Design the former for the release coil of a 24 V motor brake.

The coil has 1150 turns of 0.375 mm enamelled wire, about 0.41 over the enamel, wound in layers by machine. The wound former is bonded into an annular pocket in the iron magnet body: 74 inside, 95 outside, 25 deep, open at one end. It must not stand out of the pocket, because the armature closes over it. The coil's leads leave through a slot, 6 wide, in the pocket's outer wall.

The former keeps the wire off the iron on the inside and at both ends. The coil reaches 110 °C, and the plastic must not feed a fire. 10,000 a year.

Every tenth of a millimetre of wall costs winding room, but the spool has to stay stiff under the wire's tension. In glass-filled PBT, which also stands the heat, walls of 1.1 to 1.3 mm are chosen. It must be a flame-retardant grade, UL 94 V-0, because plain PBT burns.

At 24.5 mm long and 94.5 mm across, the spool stays 0.5 mm short of the pocket's depth and clears its outer wall. Between the flanges 21.9 mm is left, enough for 52 turns side by side. The 8.7 mm of depth takes 24 nested layers, or 1248 turns, so 1150 fit with some to spare.

Two slides form the winding room. The mould's halves meet in the middle of the bore, which is narrowest there, 74.4 mm, and opens by 1° towards both ends. Thus neither half needs draft along the full length, which would take more room from the wire. The flanges thin slightly towards the rim, so the slides release.

The part in CadQuery (millimetres):

```python
"""Bobbin."""

from math import radians, tan
import cadquery as cq

MOULD_DRAFT = 1
BOBBIN_WALL = 1.3
BOBBIN_L = 24.5
BOBBIN_BORE = 74.4
BOBBIN_D = 94.5


def slope(length, degrees):
    return length * tan(radians(degrees))


bore, rim, w = BOBBIN_BORE / 2, BOBBIN_D / 2, BOBBIN_WALL
lean = slope(BOBBIN_L / 2, MOULD_DRAFT)
bobbin = (
    cq.Workplane("XZ")
    .polyline([
        (bore + lean, 0),
        (rim, 0),
        (rim, w - 0.2),
        (bore + w, w),
        (bore + w, BOBBIN_L - w),
        (rim, BOBBIN_L - w + 0.2),
        (rim, BOBBIN_L),
        (bore + lean, BOBBIN_L),
        (bore, BOBBIN_L / 2),
    ])
    .close()
    .revolve(360, (0, 0, 0), (0, 1, 0))
    # the roots of the two flanges
    .edges(cq.selectors.RadiusNthSelector(2))
    .fillet(0.4)
)

result = bobbin
```
